A sliding door on a delivery robot hangs over a sill, while its running gear lies hidden below. This part joins the two through a narrow curved slit.

Radii are from the door's turning axis, heights from the floor. Below is an aluminium arc, 422 to 428 mm high, with an outer radius of 215.8 mm, spanning 57° each side of the door's middle. Above is the plastic door leaf: inner radius 217 mm, lower edge at 442 mm, 59.5° each side. The slit's fixed walls are at radius 212.5 mm inside and 218.4 mm outside. The inner wall can creep outward by 1.1 mm when warm.

The drive turns the arc with up to 5 N m, and the leaf must follow. The leaf weighs about 0.4 kg. Spills can reach the slit. Yearly need: 200.

Between arc and leaf there are 217 − 215.8 = 1.2 mm. That takes a 1 mm sheet and a 0.1 mm glue line on each face. Aluminium at that thickness is stiff once curved, and it doesn't rust if a spill gets in.

The strip is cut flat and rolled to an inner radius of 215.9 mm. In the slit it keeps 1.5 mm to the outer wall and 3.4 mm to the inner one, which still leaves 2.3 mm when that wall is warm.

It is 32 mm high, from the arc's underside at 422 mm to 454 mm. So the arc is bonded over its full 6 mm and the leaf over 12 mm. At 5 N m the pull is 5 / 0.216 = 23 N. Spread over 6 × 430 mm of glue, that is about 0.01 MPa.

The strip spans 57° each side, like the arc, and has no holes that would let liquid through.

The part in build123d (millimetres):

```python
"""Door web. z = 0 is its underside, 422 mm above the floor; the door's middle lies toward -y."""

from build123d import *

WALL = 3  # of the door leaf
BOND = 0.1  # glue line
DOOR_R = 220
ARC_ANGLE = 57
WEB_T = 1
WEB_H = 32


def sector(inner, outer, half_angle):
    """A piece of a ring, even about the front."""
    with BuildSketch() as ring:
        with BuildLine():
            rims = [CenterArc((0, 0), radius, -90 - half_angle, 2 * half_angle) for radius in (inner, outer)]
            Line(rims[0] @ 0, rims[1] @ 0)
            Line(rims[0] @ 1, rims[1] @ 1)
        make_face()
    return ring.sketch


WEB_R = DOOR_R - WALL - BOND - WEB_T
outline = sector(WEB_R, WEB_R + WEB_T, ARC_ANGLE)
thickness = WEB_H
holes = ()
tapped = None

with BuildPart() as flat:
    with BuildSketch():
        add(outline)
        for d, places in (*holes, *(tapped or {}).items()):
            with Locations(*places):
                Circle(d / 2, mode=Mode.SUBTRACT)
    extrude(amount=thickness)

result = flat.part
```
